The legs of our cargo drone splay outward. On a hard landing they want to spread, and this part holds a left and a right leg together.

At its height the legs' centre lines are 555 mm apart. Each leg is 28.6 mm in diameter and carries a plastic T-clamp, whose arm encloses the part out to 48 mm from the leg's centre. The clamp will be moulded to suit your section, up to 25 mm across. An M4 bolt crosses clamp and part 35 mm from the leg's centre. The part must not touch the leg.

It sees 500 N of pull at a 3 g landing. In transport, a folded arm is also strapped to its middle. Crews will grab it. Outdoor use; 300 a year, two for each aircraft.

500 N of pull is little for any metal section, so handling decides more than strength. A round tube has no edges for hands or straps and bends equally well in all directions. I take stock 6061-T6 tube, 22.225 mm across with a 1.2 mm wall, saw it to 513 mm, cross-drill it in a jig and anodise it.

The ends stop 21 mm from the legs' centre lines, clear of the 14.3 mm radius of the leg, and still reach 27 mm into each clamp. The bolt holes, 4.2 mm, then lie 14 mm from the ends.

The tightest spot is the M4 bolt against the thin wall: 500 / (2 x 4 x 1.2) = 52 MPa, far below what the alloy bears. The bolt makes the joint positive, so it doesn't rely on the plastic clamp's grip, which fades as plastic creeps.

The part in CadQuery (millimetres):

```python
"""Cross brace, standing along z; z = 0 is its lower end, 21 mm from that leg's centre line."""

import math
import cadquery as cq

FRAME_Z = 743  # middle of the side beams above the ground
BEAM_H = 69.85
HALF_H = BEAM_H / 2
SPLAY = 16
LEG_Y = 195
LEG_PLATE_T = 2.28
LEG_TOP = HALF_H + LEG_PLATE_T  # below the middle of the beams
BRACE_D, BRACE_WALL, BRACE_Z, BRACE_GAP = 22.225, 1.2, 418, 21
BRACE_BOLT = 35
LEAN = math.tan(math.radians(SPLAY))

BRACE_DROP = FRAME_Z - LEG_TOP - BRACE_Z
BRACE_L = round(2 * (LEG_Y + BRACE_DROP * LEAN - BRACE_GAP))
BRACE_END = LEG_Y + BRACE_DROP * LEAN - BRACE_L / 2

bolt_holes = (
    cq.Workplane("YZ")
    .pushPoints([(0, z) for z in (BRACE_BOLT - BRACE_END, BRACE_L + BRACE_END - BRACE_BOLT)])
    .circle(4.2 / 2)
    .extrude(BRACE_D / 2 + 1, both=True)
)

brace = (
    cq.Workplane("XY")
    .circle(BRACE_D / 2)
    .circle(BRACE_D / 2 - BRACE_WALL)
    .extrude(BRACE_L)
    .cut(bolt_holes)
)

result = brace
```
